At the tip of each arm of a drone, a rotor motor stands on a round tube. This part is the upper half of the clamp between them.

Datum: x outward along the tube's axis, z up the rotor's axis.

- Tube: carbon fibre, 45 mm outside, 1.75 mm wall, ending at x = 42. On top it has a 6.2 mm hole at x = 30 for location and an 18 mm hole at x = -33.
- Three motor leads rise from the larger hole.
- Motor foot: flat, at z = 30, with four M5 threads on 40 (x) by 59 (y). In its middle a screw head, 10.5 mm across, hangs down to z = 29.1.
- The lower clamp half stops at z = -0.5. The motor's screws come up through it.
- Guard halves bear at y = ±36.1, each with an M4 screw at x = -33, z = 9.
- Loads: 230 N upward and 12 N m about z. The motor mustn't twist round the tube.
- Rain and pesticide mist.

Make 80,000 a year.

The four motor screws also close the clamp, so this piece mostly works in compression between foot and tube. I die cast it in A380. At 80,000 a year the die pays, and only screw holes and two threads are left for the jig. Against wet carbon fibre bare aluminium corrodes, so I have the drilled casting painted all over, bore included, with only the two threads masked. The coat is up to 0.08 mm thick. The bore measures 45 mm over the paint, so the die's core is 0.16 mm larger. The peg, 5.9 mm where it enters the tube, grows to 6.06 mm and still clears the 6.2 mm hole.

Four pillars, 12.5 mm at the root, carry the foot at z = 30. Drafted walls, 3.4 mm at the root, tie them into a box against the 12 N m. That torque is only 12 / (4 × 0.0356) = 84 N at each screw.

Round the tube the wall is 2.5 mm. The saddle is 85 mm long, to spread the grip on a thin tube. It stops 0.5 mm above the axis, so a 1 mm gap to the lower half lets the screws pinch the tube.

A cast 6 mm peg enters the tube's hole and sets the motor's angle, which friction alone might let slip. A notch at least 18 mm wide, open toward the arm's root, lets the leads rise. A lug on each side of the tube at x = -33 takes one of the guard's M4 threads.

The part in CadQuery (millimetres):

```python
"""Motor saddle."""

from math import radians, tan
import cadquery as cq

TUBE_D = 45
TUBE_END = 42
MOTOR_FOOT = 30
MOTOR_BOLTS = (40, 59)
PEG_X = 30
LEAD_X = -33
GUARD_SCREW = (-33, 9)
SADDLE_HALF = 36
BOTH = (-1, 1)


def grid(pitches, at=(0, 0)):
    return [(at[0] + i * pitches[0] / 2, at[1] + j * pitches[1] / 2) for i in BOTH for j in BOTH]


def rounded(length, width, radius):
    return cq.Sketch().rect(length, width).vertices().fillet(radius)


CLAMP_GAP = 0.5


def half_clamp(length):
    """Half of a tube clamp with its flanges, before the bore."""
    tube = cq.Workplane("YZ").circle((TUBE_D + 5) / 2).extrude(length, both=True)
    base = cq.Workplane(origin=(0, 0, CLAMP_GAP))
    envelope = base.rect(length, 80).extrude(30 - CLAMP_GAP, taper=2)
    flange = base.placeSketch(rounded(length + 1, 2 * SADDLE_HALF + 0.2, 4)).extrude(3.5 - CLAMP_GAP, taper=1.5)
    return tube.intersect(envelope).union(flange)


cast = False

saddle = half_clamp(2 * TUBE_END)

# motor bosses, joined by ribs
foot = cq.Workplane(origin=(0, 0, 3))
rise = MOTOR_FOOT - 3
saddle = (
    saddle
    .union(foot.pushPoints(grid(MOTOR_BOLTS)).circle(12.5 / 2).extrude(rise, taper=1.5))
    .union(foot.pushPoints([(k * MOTOR_BOLTS[0] / 2, 0) for k in BOTH]).rect(3.4, MOTOR_BOLTS[1]).extrude(rise, taper=1.5))
    .union(foot.pushPoints([(0, k * MOTOR_BOLTS[1] / 2) for k in BOTH]).rect(MOTOR_BOLTS[0], 3.4).extrude(rise, taper=1.5))
)

# guard screw block
guard_height = GUARD_SCREW[1] + 5 - CLAMP_GAP
guard_width = 2 * SADDLE_HALF + 0.16
inset = guard_height * tan(radians(0.6))
guard_foot = cq.Sketch().rect(8, guard_width).vertices().chamfer(0.8)
guard_top = cq.Sketch().rect(8 - 2 * inset, guard_width - 2 * inset).vertices().chamfer(0.8 - inset)
saddle = saddle.union(
    cq.Workplane(origin=(GUARD_SCREW[0], 0, CLAMP_GAP))
    .placeSketch(guard_foot, guard_top.moved(cq.Location(cq.Vector(0, 0, guard_height))))
    .loft(ruled=True)
)

# measured over the paint, which parts the casting from the carbon fibre
saddle = saddle.cut(cq.Workplane("YZ").circle(TUBE_D / 2).extrude(50, both=True))

# keys the motor's twist
saddle = saddle.union(
    cq.Workplane(origin=(PEG_X, 0, TUBE_D / 2 + 1))
    .workplane(invert=True)
    .circle(6 / 2)
    .extrude(3.5, taper=3)
)

# lead opening
lead_end = LEAD_X + 9
saddle = saddle.cut(
    cq.Workplane(origin=((lead_end - 60) / 2, 0, 15))
    .placeSketch(rounded(lead_end + 60, 18, 8))
    .extrude(15, taper=-3)
)

# cored motor holes, narrowest at mid height
core = (
    cq.Workplane(origin=(0, 0, MOTOR_FOOT / 2))
    .pushPoints(grid(MOTOR_BOLTS))
    .circle(4.2 / 2)
    .extrude(MOTOR_FOOT / 2 + 1, taper=-2)
)
saddle = saddle.cut(core).cut(core.mirror("XY", (0, 0, MOTOR_FOOT / 2)))

if not cast:
    saddle = saddle.cut(cq.Workplane().pushPoints(grid(MOTOR_BOLTS)).circle(5.5 / 2).extrude(MOTOR_FOOT + 1))

    # threads are drawn at their major diameter
    size, pitch, depth = 4, 0.7, 9
    r = (size - pitch) / 2
    thread_end = SADDLE_HALF - depth
    drill_end = thread_end - 2 * pitch - 0.3 * size
    tapped = (
        cq.Workplane(origin=(GUARD_SCREW[0], 0, GUARD_SCREW[1]))
        .polyline([
            (0, SADDLE_HALF + 1),
            (size / 2, SADDLE_HALF + 1),
            (size / 2, thread_end),
            (r, thread_end),
            (r, drill_end),
            (0, drill_end - 0.6 * r),
        ])
        .close()
        .revolve(360, (0, 0, 0), (0, 1, 0))
    )
    saddle = saddle.cut(tapped).cut(tapped.mirror("XZ"))

result = saddle
```
